When a robot hand closes round a handle, the middle segment of its thumb lies against it. That segment is smooth glass-filled nylon and needs grip.

All positions are from the segment's lower joint, with z toward the thumb's tip and y toward its back.
- Finished outside, grip included: at z 11, 18.6 mm wide and y −12.8 to 9.9; at z 21, 16.6 mm wide and y −9.9 to 9.3.
- The nylon may be sunk by up to 1 mm, as its hollow lies close beneath.
- Pin heads on both flanks must stay reachable for repair, each needing a radius of 2.5 mm: at y 0, z 0; y −5.4, z 3.8; and y 0, z 25.
- Contact force up to 26 N, with twisting and sliding.
- Dry indoor use by hire customers. Needed: 1,000 a year.

Between the lower pin heads and the upper one there is a free belt round the segment, and I use it all the way round. A closed ring of TPU, moulded over the nylon, cannot be peeled from an end when a handle twists in the grip.

On the palm side, where the handle lies, the ring runs from about z 12 to 22. On the back it is narrower, from about z 11 to 20. Along the flanks its edges wave to stay clear of the pin heads, so the pins can be taken out without cutting rubber.

The thickness is 0.9 mm. The nylon is hollow just below and may lose only 1 mm. The surface continues the segment's finished form, leaving no raised edge. In side view the outline opens by 1 degree toward each flank, so that the matching recess in the nylon releases from its mould.

CAD program (CadQuery, mm):

```python
"""Thumb pad."""

import math
import cadquery as cq

DRAFT = 1
RUBBER = 0.9
MIDDLE_ROWS = [(-13, 9.5, -15, 11, 6), (0, 9.6, -14.5, 9.8, 5), (11, 9.3, -12.8, 9.9, 3.8), (21, 8.3, -9.9, 9.3, 3.3), (31, 7.5, -8.5, 8.5, 3.2)]
MIDDLE_BAND = [(-16, 14), (-6.5, 9, 4), (0, 10.4, 4), (5, 7.6, 3), (9, 11, 2), (13, 11), (13, 19.4), (6.5, 20.4, 2), (0, 19.8, 5), (-6, 21.6, 3), (-16, 21.8)]


def profile(corners):
    """A side outline of straight lines with rounded corners; the first corner is sharp."""
    outline = cq.Workplane("YZ").moveTo(*corners[0])
    for before, corner, after in zip(corners, corners[1:], corners[2:] + corners[:1]):
        if len(corner) == 2:
            outline = outline.lineTo(*corner)
            continue
        p, r = cq.Vector(*corner[:2]), corner[2]
        a = (cq.Vector(*before[:2]) - p).normalized()
        b = (cq.Vector(*after[:2]) - p).normalized()
        half = math.acos(a.dot(b)) / 2
        start = p + a * (r / math.tan(half))
        middle = p + (a + b).normalized() * (r / math.sin(half) - r)
        end = p + b * (r / math.tan(half))
        outline = outline.lineTo(start.x, start.y).threePointArc((middle.x, middle.y), (end.x, end.y))
    return outline.close()


def widening(corners, half):
    """A side outline that widens from the middle plane to both sides: what a mould takes away."""
    one = profile(corners).extrude(half, taper=-DRAFT)
    return one.union(one.mirror("YZ"))


def span(values, value):
    """The index of the interval of the rising values that holds the value."""
    return min(max(sum(v <= value for v in values) - 1, 0), len(values) - 2)


def between(rows, z):
    """The row at z, on curves that pass through the given rows and never overshoot them."""
    rates = [[(v - u) / (b[0] - a[0]) for u, v in zip(a, b)] for a, b in zip(rows, rows[1:])]
    slopes = [rates[0], *([2 * p * q / (p + q) if p * q > 0 else 0 for p, q in zip(a, b)] for a, b in zip(rates, rates[1:])), rates[-1]]
    k = span([r[0] for r in rows], z)
    h = rows[k + 1][0] - rows[k][0]
    t = (z - rows[k][0]) / h
    return [(1 + 2 * t) * (1 - t) ** 2 * a + t * (1 - t) ** 2 * h * p + t * t * (3 - 2 * t) * b + t * t * (t - 1) * h * q
            for a, b, p, q in zip(rows[k], rows[k + 1], slopes[k], slopes[k + 1])]


def steps(z0, z1, count):
    return [z0 + (z1 - z0) * k / (count - 1) for k in range(count)]


def arch(x0, x1, rise, fullness, count):
    """Evenly spaced points of half a superellipse from x1 over to x0; its flanks lean in for draft."""
    lean = 1.5 * math.tan(math.radians(DRAFT)) * rise
    turns = [(math.cos(t), abs(math.sin(t)) ** (2 / fullness) if 0 < k < 400 else 0) for k, t in enumerate(steps(0, math.pi, 401))]
    fine = [((x0 + x1) / 2 + ((x1 - x0) / 2 - lean * s) * math.copysign(abs(c) ** (2 / fullness), c), rise * s) for c, s in turns]
    run = [0]
    for a, b in zip(fine, fine[1:]):
        run.append(run[-1] + math.dist(a, b))
    spots = [(span(run, s), s) for s in steps(0, run[-1], count + 1)]
    return [tuple(u + (v - u) * (s - run[i]) / (run[i + 1] - run[i]) for u, v in zip(fine[i], fine[i + 1])) for i, s in spots]


def closed(points, start):
    points = points[start:] + points[:start]
    edge = cq.Edge.makeSpline([cq.Vector(*p) for p in points], periodic=True, parameters=list(range(len(points) + 1)))
    return cq.Wire.assembleEdges([edge])


def digit_skin(rows, under=0.0):
    """The smooth body of a finger segment, or what lies a given depth under it."""
    wires = []
    for z, w, y0, y1, n in [between(rows, z) for z in steps(rows[0][0], rows[-1][0], 9)]:
        w, y0, y1 = w - under, y0 + under, y1 - under
        half = arch(-w, w, (y1 - y0) / 2, n, 10)[:-1]
        wires.append(closed([(s * x, (y0 + y1) / 2 + s * y, z) for s in (1, -1) for x, y in half], 14))
    return cq.Workplane(obj=cq.Solid.makeLoft(wires))


def thumb_pad_zone():
    return widening(MIDDLE_BAND, 12).cut(digit_skin(MIDDLE_ROWS, RUBBER))


result = digit_skin(MIDDLE_ROWS).intersect(thumb_pad_zone())
```
